The back of a robot's bell-shaped skirt has a service opening, 220 wide and 480 high with 16 mm corners, its middle 338 above the floor. Design its cover; 200 a year.

The skirt is nearly round. Its radius is 302 at a height of 130, 296 at 200, 280 at 300, 248 at 470 and 225 at 565. Six M5 threaded inserts sit in it, at 122 left and right of the middle and at heights 128, 338 and 548; their heads stand 1 mm proud. The skirt is nylon and grows by about 0.5 % in room air, 0.8 % at worst; the cover mustn't buckle or crack.

The cover carries the charging socket: a 16 mm thread with a 20 mm flange, put in from outside, about 345 above the floor. Electronics behind it give off some 40 W. Guests see it, and staff take it off to reach the battery.

The cover has to follow a double-curved skirt, so I vacuum form it from ABS, 3 mm thick, over a mould of the skirt's surface set 1.1 mm out. That clears the inserts' heads. It measures 270 × 516 mm and laps 25 mm past the opening at each side.

Swelling sets the screw holes. The middle pair is 5.5 mm and locates the cover; what the skirt grows between those two, the curved sheet takes by flattening a little. The corner holes are 8 mm, with 1.5 mm of play around an M5; a 15 mm washer under each screw's head keeps them covered. At 0.5 % a corner insert moves 1.05 mm up or down and 0.6 mm sideways, 1.2 mm in all. At 0.8 % it would move 1.9 mm, and the sheet must give the rest: a point to test.

Ten routed slots, 44 × 6 mm, let warm air out; they lie in the upper part. The socket has a 16.5 mm hole in the middle.

The part in CadQuery (millimetres):

```python
"""Hatch. The origin lies on the skirt's surface at the back, 345 above the floor; z points out, square to the skirt, and y up along it."""

import math
import cadquery as cq

SIDES = (1, -1)  # left, right
CLEAR = {3: 3.4, 4: 4.5, 5: 5.5, 6: 6.6, 8: 9}  # clearance holes of metric screws
HEM = 78
WAIST = 892
SKIRT = [(HEM, 301, -301, 301), (130, 302, -302, 302), (200, 296, -296, 296), (300, 280, -280, 280), (470, 246, -244, 248), (565, 222, -220, 225),
         (680, 188, -182, 194), (770, 153, -141, 161), (832, 126, -105, 135), (WAIST, 101, -70, 110)]  # z, half width, front, back
HATCH = (270, 516, 24)
HATCH_Z = 338
HATCH_RISE = 7
HATCH_WALL = 3
HATCH_GAP = 1.1
HATCH_SCREWS, HATCH_VENTS, VENT = (244, 210), [(side * 35, 140 + 16 * k) for side in SIDES for k in range(5)], (44, 6)
HATCH_HOLES = [d for d in (8, CLEAR[5], 8) for _ in SIDES]  # the middle pair locates the hatch; the corners let the skirt swell
CHARGE_HOLE = 16.5


def sin(degrees):
    return math.sin(math.radians(degrees))


def cos(degrees):
    return math.cos(math.radians(degrees))


def blend(rows, count):
    """So many rows at even steps, on curves that pass through the given rows and never overshoot them."""
    steps = [max(abs(v - u) for u, v in zip(a, b)) for a, b in zip(rows, rows[1:])]
    rates = [[(v - u) / h for u, v in zip(a, b)] for a, b, h in zip(rows, rows[1:], steps)]
    slopes = [rates[0], *([2 * p * q / (p + q) if p * q > 0 else 0 for p, q in zip(a, b)] for a, b in zip(rates, rates[1:])), rates[-1]]
    out = []
    for i in range(count):
        s, k = i * sum(steps) / (count - 1), 0
        while k < len(steps) - 1 and s > steps[k]:
            s, k = s - steps[k], k + 1
        t, h = s / steps[k], steps[k]
        out.append([(1 + 2 * t) * (1 - t) ** 2 * a + t * (1 - t) ** 2 * h * p + t * t * (3 - 2 * t) * b + t * t * (t - 1) * h * q for a, b, p, q in zip(rows[k], rows[k + 1], slopes[k], slopes[k + 1])])
    return out


def reach(angle, full):
    """The radius of a unit oval; a fullness of 2 is a circle, more is squarer."""
    return (abs(cos(angle)) ** full + abs(sin(angle)) ** full) ** (-1 / full)


def oval(a, b, full, count):
    return [(-a * reach(t, full) * sin(t), b * reach(t, full) * cos(t)) for t in (360 * k / count for k in range(count))]


def lofted(rings):
    wires = []
    for r in rings:
        half = len(r) // 2
        ways = {k: ((r[k + 1] - r[k - 1]) * 8 - (r[k + 2] - r[k - 2])) * (1 / 12) for k in (0, half)}
        wires.append(cq.Wire.assembleEdges([
            cq.Edge.makeSpline([*r, r[0]][k:k + half + 1], tangents=[ways[k], ways[half - k]], parameters=list(range(half + 1)), scale=False)
            for k in (0, half)
        ]))
    return cq.Solid.makeLoft(wires)


def inset(rings, wall):
    """The rings of the body that lies one wall further in, between the same flat ends."""
    out = []
    for i, r in enumerate(rings):
        before, after = rings[max(i - 1, 0)], rings[min(i + 1, len(rings) - 1)]
        out.append([p - (r[(k + 1) % len(r)] - r[k - 1]).cross(after[k] - before[k]).normalized() * wall for k, p in enumerate(r)])
    for r, way in ((rings[0], 1), (rings[-1], -1)):
        axis = (r[len(r) // 4] - r[0]).cross(r[len(r) // 2] - r[0]).normalized() * way
        depth = lambda p: (p - r[0]).dot(axis)
        while min(map(depth, out[1])) < 0.3 * abs(wall):
            out.pop(0)
        out[0] = [p + (q - p) * (depth(p) / (depth(p) - depth(q))) for p, q in zip(*out[:2])]
        out.reverse()
    return out


def skirt_body(wall=0):
    rings = [[cq.Vector(u, (front + back) / 2 + v, z) for u, v in oval(a, (back - front) / 2, 2, 24)] for z, a, front, back in blend(SKIRT, 24)]
    return lofted(inset(rings, wall) if wall else rings)


skirt = skirt_body()


def on_skirt(start, way):
    """The place on the skirt's outside that lies that way from a point inside it; z is the normal."""
    start, way = cq.Vector(*start), cq.Vector(*way)
    inside = cq.Edge.makeLine(start, start + way * 1000).intersect(skirt)
    point = max((v.Center() for v in inside.Vertices()), key=lambda p: p.dot(way))
    face = skirt.facesIntersectedByLine(start.toTuple(), way.toTuple(), direction="AlongAxis")[0]
    normal = face.normalAt(point)
    return cq.Location(cq.Plane(point, cq.Vector(0, 0, 1).cross(normal), normal))


def hatch_place():
    return on_skirt((0, 0, HATCH_Z + HATCH_RISE), (0, 1, 0))


def hatch_seats():
    return [on_skirt((x, 0, z), (0, 1, 0)) for z in (HATCH_Z + k * HATCH_SCREWS[1] for k in (-1, 0, 1)) for x in (s * HATCH_SCREWS[0] / 2 for s in SIDES)]


home = hatch_place().inverse
outline = (
    cq.Workplane("XY")
    .box(HATCH[0], HATCH[1], HATCH[0] / 2)
    .edges("|Z").fillet(HATCH[2])
    .faces(">Z").workplane(origin=(0, 0, 0))
    .hole(CHARGE_HOLE)
    .pushPoints(HATCH_VENTS).slot2D(*VENT).cutThruAll()
)
hatch = (
    cq.Workplane(obj=skirt_body(-HATCH_GAP - HATCH_WALL).moved(home))
    .intersect(outline)
    .cut(cq.Workplane(obj=skirt_body(-HATCH_GAP).moved(home)))
)
for seat, hole in zip(hatch_seats(), HATCH_HOLES):
    hatch = hatch.cut(cq.Workplane(cq.Plane(home * seat)).circle(hole / 2).extrude(3 * HATCH_WALL, both=True))

result = hatch
```
